- Needed: 1,500 a year, for a DN150 knife gate valve on fibre stock and dirty water, 10 bar from either side, up to 80 °C, no oil.
- It seals the blade's edge, the blade's two faces where it leaves the body, and the joint between two body halves.
- Datums: pipe axis (150 mm bore) and the joint plane.
- Blade: 9 mm thick, 164 wide, end 75.8 below the axis with 68 mm corners. Its end is bevelled from both faces to a 2 mm land; its sides stay 9 mm thick, with edges rounded 1 mm. It slides 152 mm upwards.
- Groove in each half: 2 to 7 mm outside the blade's edge, 7 deep. Inside it the channel is 5.2 deep per half.
- Pocket across the top: 185 × 12 mm, corners R3.2, centred 140 above the axis, 9 deep per half.
- Packing is pumped in at the pocket's floor, 86 mm either side of centre, to press the seal onto the blade.
- Solids must not settle under the blade.

Hot water without oil suits EPDM, and a moulding lets one piece do all three sealing jobs, with no joint between seat and gland.

The U has a T-section. Its foot is 4.5 mm thick in the 5 mm groove, which leaves room to bulge, and 15.6 mm high where the closed halves leave 14, a 10% squeeze. The ridge tapers from 7 to 3 mm and stands 0.8 mm inside the blade's edge, so the blade presses into it. At the bottom that puts its tip 75 mm below the axis, flush with the bore.

The gland block is 10 mm deep per half for a 9 mm pocket. The blade passes through an 8.4 mm slot, 0.3 mm tight on each face. With the 1 mm at the floor, closing the halves squeezes the rubber beside the lip by 1.3 mm, from 5.8 to 4.5. Above and below the middle 6 mm, the slot flares by 1.2 mm a side to cut friction. That eases the squeeze to 0.1 mm at the block's edges but does not free them, so friction must be reckoned on the full 12 mm. Behind each lip a 179 × 6 mm channel for the packing leaves 2.2 mm of rubber, thin enough for the packing to push it onto the blade.

CAD program (FreeCAD, mm):

```python
"""Seat. U-seat and chest seal in one moulding, at its free size."""

import math

import FreeCAD as App
import Part
from FreeCAD import Vector

BORE = 150
GROOVE_OUT = 7
GROOVE_Z = 7
FOOT_T, RIDGE_ROOT, RIDGE_TIP, EDGE_SQUEEZE, JOINT_SQUEEZE = 4.5, 7, 3, 0.8, 0.8  # U-seat, 60 Shore A, flush with the bore at the bottom
SEAL_Y, SEAL_L, SEAL_H, POCKET_Z, POCKET_R = 140, 185, 12, 9, 3.2
LIP_W, LIP_RELIEF, LIP_SQUEEZE, END_SQUEEZE, FLOOR_SQUEEZE, RIB_SQUEEZE = 6, 1.2, 0.3, 1.2, 1, 1.4  # chest seal
PACKING_L, PACKING_W, PACKING_Z = 179, 6, 6.4
GATE_T = 9
GATE_W = 164
GATE_END_R = 68
RIM_ROUND = 1


def pair(x, y):
    return [(x, y), (-x, y)]


GATE_TIP = BORE / 2 + EDGE_SQUEEZE


def u_shape(out, top):
    """The shut gate's outline up to a height, grown by out."""
    side, tip, r = GATE_W / 2 + out, -GATE_TIP - out, GATE_END_R + out
    x, y, d = side - r, tip + r, r * math.sqrt(0.5)
    return Part.Wire([
        Part.LineSegment(Vector(side, top, 0), Vector(side, y, 0)).toShape(),
        Part.Arc(Vector(side, y, 0), Vector(x + d, y - d, 0), Vector(x, tip, 0)).toShape(),
        Part.LineSegment(Vector(x, tip, 0), Vector(-x, tip, 0)).toShape(),
        Part.Arc(Vector(-x, tip, 0), Vector(-x - d, y - d, 0), Vector(-side, y, 0)).toShape(),
        Part.LineSegment(Vector(-side, y, 0), Vector(-side, top, 0)).toShape(),
    ])


def rounded_rect(height, width, y):
    """An upright rectangle with rounded corners, square to Y."""
    x, z, r = width / 2, height / 2, RIM_ROUND
    k = r * (1 - math.sqrt(0.5))
    points = [
        Vector(px, y, pz)
        for px, pz in [
            (x - r, -z), (r - x, -z), (k - x, k - z),
            (-x, r - z), (-x, z - r), (k - x, z - k),
            (r - x, z), (x - r, z), (x - k, z - k),
            (x, z - r), (x, r - z), (x - k, k - z),
        ]
    ]
    edges = []
    for i in range(0, 12, 3):
        start, end, mid, following = points[i], points[i + 1], points[i + 2], points[(i + 3) % 12]
        edges.append(Part.LineSegment(start, end).toShape())
        edges.append(Part.Arc(end, mid, following).toShape())
    return Part.Wire(edges)


def seat_slot():
    """The gate's way through the chest seal: a narrow lip, relieved above and below."""
    width, gap = GATE_W - 2 * END_SQUEEZE, GATE_T - 2 * LIP_SQUEEZE
    narrow = rounded_rect(gap, width, SEAL_Y + LIP_W / 2)
    wide = rounded_rect(gap + 2 * LIP_RELIEF, GATE_W - 2 * EDGE_SQUEEZE, SEAL_Y + SEAL_H / 2)
    lip = Part.Face(narrow).extrude(Vector(0, -LIP_W, 0))
    relief = Part.makeLoft([narrow, wide], True)
    return lip.fuse(relief).fuse(relief.mirror(Vector(0, SEAL_Y, 0), Vector(0, 1, 0)))


lip, foot = GATE_W / 2 - EDGE_SQUEEZE, GATE_W / 2 + GROOVE_OUT - FOOT_T / 2
root = foot - FOOT_T / 2
foot_end = GROOVE_Z + JOINT_SQUEEZE
foot_flat = foot_end - FOOT_T / 2
foot_out = foot + FOOT_T / 2

profile = Part.Wire([
    Part.LineSegment(Vector(lip, SEAL_Y, -RIDGE_TIP / 2), Vector(root, SEAL_Y, -RIDGE_ROOT / 2)).toShape(),
    Part.LineSegment(Vector(root, SEAL_Y, -RIDGE_ROOT / 2), Vector(root, SEAL_Y, -foot_flat)).toShape(),
    Part.Arc(
        Vector(root, SEAL_Y, -foot_flat), Vector(foot, SEAL_Y, -foot_end), Vector(foot_out, SEAL_Y, -foot_flat)
    ).toShape(),
    Part.LineSegment(Vector(foot_out, SEAL_Y, -foot_flat), Vector(foot_out, SEAL_Y, foot_flat)).toShape(),
    Part.Arc(
        Vector(foot_out, SEAL_Y, foot_flat), Vector(foot, SEAL_Y, foot_end), Vector(root, SEAL_Y, foot_flat)
    ).toShape(),
    Part.LineSegment(Vector(root, SEAL_Y, foot_flat), Vector(root, SEAL_Y, RIDGE_ROOT / 2)).toShape(),
    Part.LineSegment(Vector(root, SEAL_Y, RIDGE_ROOT / 2), Vector(lip, SEAL_Y, RIDGE_TIP / 2)).toShape(),
    Part.LineSegment(Vector(lip, SEAL_Y, RIDGE_TIP / 2), Vector(lip, SEAL_Y, -RIDGE_TIP / 2)).toShape(),
])
u_seat = u_shape(0, SEAL_Y).makePipeShell([profile], True, False)

seal_z = POCKET_Z + FLOOR_SQUEEZE
chest_seal = Part.makeBox(SEAL_L, SEAL_H, 2 * seal_z, Vector(-SEAL_L / 2, SEAL_Y - SEAL_H / 2, -seal_z))
chest_seal = chest_seal.makeFillet(POCKET_R, [e for e in chest_seal.Edges if e.BoundBox.ZLength > 1])
ribs = [
    Part.makeCylinder(FOOT_T / 2, 2 * seal_z, Vector(x, y, -seal_z))  # each foot runs on up the pocket's lower wall
    for x, y in pair(foot, SEAL_Y - SEAL_H / 2 - RIB_SQUEEZE + FOOT_T / 2)
]

seat = u_seat.fuse(chest_seal.multiFuse(ribs)).cut(seat_slot())
for z in (PACKING_Z, -PACKING_Z - POCKET_Z):
    x, r = (PACKING_L - PACKING_W) / 2, PACKING_W / 2
    low, high = SEAL_Y - r, SEAL_Y + r
    outline = Part.Wire([
        Part.LineSegment(Vector(-x, low, z), Vector(x, low, z)).toShape(),
        Part.Arc(Vector(x, low, z), Vector(x + r, SEAL_Y, z), Vector(x, high, z)).toShape(),
        Part.LineSegment(Vector(x, high, z), Vector(-x, high, z)).toShape(),
        Part.Arc(Vector(-x, high, z), Vector(-x - r, SEAL_Y, z), Vector(-x, low, z)).toShape(),
    ])
    packing = Part.Face(outline).extrude(Vector(0, 0, POCKET_Z))
    seat = seat.cut(packing)

result = seat.removeSplitter()
Part.show(result)
```
